- Carries a rotor motor on the end of a spraying drone's arm, and a spray stalk below it.
- Datum: where the motor's vertical axis crosses the arm tube's axis; x points outboard.
- Tube: carbon, 40 mm outside, with 3.2 mm holes in both sides at x = -41 and 41. An 8 mm hose leaves its underside through a slot from x = 25 to 47. A lamp starts at x = 50.
- Motor: flat face 25 mm above the datum, M4 threads at x = ±31, y = ±27. It draws cooling air through its underside.
- Tray: 2.28 mm sheet, its top 22.28 mm above the datum, shares the two inboard motor screws from below.
- Stalk foot: 34 mm below the datum, screw holes at x = -29 and 11, y = ±5.7.
- Loads: 170 N of lift, 6 N m about the motor's axis.
- 1,600 a year, outdoors.

Nearly every feature runs along the tube, so one extruded section in 6063-T6 gives the form. It is sawn to 99 mm, then milled and anodised.

A ring with a 40.1 mm bore goes round the tube. Below, it is slit into two ears that three M3 screws pinch together. Four more M3 screws enter the tube's side holes, so grip doesn't rest on friction alone. The ears are 6.6 mm thick and take the stalk's threads in their lower faces.

Above, two 2.8 mm rails carry flanges 2.72 mm thick, which fill the height between tray and motor. Each motor screw pulls 43 N at 9 mm from its rail: about 10 MPa in the flange.

The 30 mm between the rails is left open for cooling air, and a notch in each flange lets in more. The ears stop at x = 27, and the ring is cut open beyond, so that the hose can leave. Slots in the ring's sides save mass.

The part in CadQuery (millimetres):

```python
"""Motor mount."""

import cadquery as cq

PITCH = {3: 0.5, 4: 0.7, 5: 0.8, 6: 1, 8: 1.25, 12: 1.5}
CLEAR = {3: 3.4, 4: 4.5, 5: 5.5}
SHEET = 2.28  # thin aluminium sheet

TUBE_D = 40
SOCKET_D = 40.1
MOUNT_HALF, MOUNT_R, MOUNT_TOP, MOUNT_DECK_HALF = 49.5, 22, 25, 33
MOUNT_RAIL, AIR_NOTCH = (15.2, 18), (18, 19.5, 5)  # cooling air reaches the motor between two rails and through a notch in each flange
TRAY_Z = TUBE_D / 2
MOUNT_UNDER = TRAY_Z + SHEET
EAR_HALF, EAR_Z, EAR_END, SLIT = 9, -34, 27, 4.76
MOTOR_BOLTS = [(x, y) for x in (-31, 31) for y in (-27, 27)]
PINCH_X, PINCH_Z, WINDOW_X, MOUNT_WINDOW = (-36, -9, 18), -28, (-27, -2, 23), (12, 24)
KEY_X = (-41, 41)
KEY_Y = 23
KEY_PAD = 7
STALK_X = -9
STALK_BOLTS = [(STALK_X + x, y) for x in (-20, 20) for y in (-5.7, 5.7)]


def block(x, y, z):
    """A block over three spans."""
    size = (x[1] - x[0], y[1] - y[0], z[1] - z[0])
    return cq.Workplane("XY", origin=(x[0], y[0], z[0])).box(*size, centered=False)


def span(half):
    return -half, half


def mount_body():
    """The extruded section: a ring with a keel below, which is slit into two ears, and two flanged rails for the motor above."""
    inner, outer = MOUNT_RAIL
    end = cq.Workplane("YZ", origin=(-MOUNT_HALF, 0, 0))
    keel = block(span(MOUNT_HALF), span(EAR_HALF), (EAR_Z, -10)).edges("|X and <Z").fillet(0.6)
    key_pads = block(span(MOUNT_HALF), span(KEY_Y), span(KEY_PAD / 2)).edges("|X").fillet(0.6)
    rail = (
        end.polyline([
            (inner, 10),
            (outer, 10),
            (outer, MOUNT_UNDER),
            (MOUNT_DECK_HALF, MOUNT_UNDER),
            (MOUNT_DECK_HALF, MOUNT_TOP),
            (inner, MOUNT_TOP),
        ])
        .close()
        .extrude(2 * MOUNT_HALF)
        .edges("|X")
        .edges(cq.selectors.NearestToPointSelector((0, outer, MOUNT_UNDER)))
        .fillet(1)
        .edges("|X and (>Y or >Z)")
        .fillet(0.6)
    )
    return (
        end.circle(MOUNT_R)
        .extrude(2 * MOUNT_HALF)
        .union(keel)
        .union(key_pads)
        .union(rail)
        .union(rail.mirror("XZ"))
        .edges("|X")
        .filter(lambda e: 11 < e.Center().z < 18)
        .fillet(1)
        .cut(end.circle(SOCKET_D / 2).extrude(2 * MOUNT_HALF))
    )


def air_notch():
    x, y, r = AIR_NOTCH
    return block(span(x), (y, MOUNT_DECK_HALF + 6), (TRAY_Z, MOUNT_TOP)).edges("|Z").fillet(r)


def ear_relief():
    """The ears end short of the tip, where the hose leaves the tube."""
    return block((EAR_END, MOUNT_HALF + 10), span(EAR_HALF + 6), (EAR_Z - 1, -19))


windows = (
    cq.Workplane("XZ")
    .pushPoints([(x, 0) for x in WINDOW_X])
    .slot2D(MOUNT_WINDOW[1], MOUNT_WINDOW[0], 90)
    .extrude(10 + MOUNT_R, both=True)
)

motor_holes = (
    cq.Workplane("XY", origin=(0, 0, MOUNT_UNDER))
    .pushPoints(MOTOR_BOLTS)
    .circle(CLEAR[4] / 2)
    .extrude(MOUNT_TOP - MOUNT_UNDER)
)

# each pinch screw passes the right ear and threads into the left one
pinch_points = [(x, PINCH_Z) for x in PINCH_X]
pinch_clear = (
    cq.Workplane("XZ", origin=(0, -SLIT / 2, 0))
    .pushPoints(pinch_points)
    .circle(CLEAR[3] / 2)
    .extrude(EAR_HALF - SLIT / 2)
)
pinch_taps = (
    cq.Workplane("XZ", origin=(0, EAR_HALF, 0))
    .pushPoints(pinch_points)
    .circle(3 / 2)
    .extrude(EAR_HALF - SLIT / 2)
)

key_taps = (
    cq.Workplane("XZ")
    .pushPoints([(x, 0) for x in KEY_X])
    .circle(3 / 2)
    .extrude(KEY_Y, both=True)
)

# A blind thread has its tap drill below it.
stalk_face = cq.Workplane("XY", origin=(0, 0, EAR_Z)).pushPoints(STALK_BOLTS)
stalk_threads = stalk_face.circle(3 / 2).extrude(7)
stalk_drills = stalk_face.circle((3 - PITCH[3]) / 2).extrude(7 + 2.5 * PITCH[3])

result = (
    mount_body()
    .cut(windows)
    .cut(air_notch())
    .cut(air_notch().mirror("XZ"))
    .cut(ear_relief())
    .cut(block(span(MOUNT_HALF), span(SLIT / 2), (EAR_Z, 0)))
    .cut(motor_holes)
    .cut(pinch_clear)
    .cut(pinch_taps)
    .cut(key_taps)
    .cut(stalk_threads)
    .cut(stalk_drills)
)
```
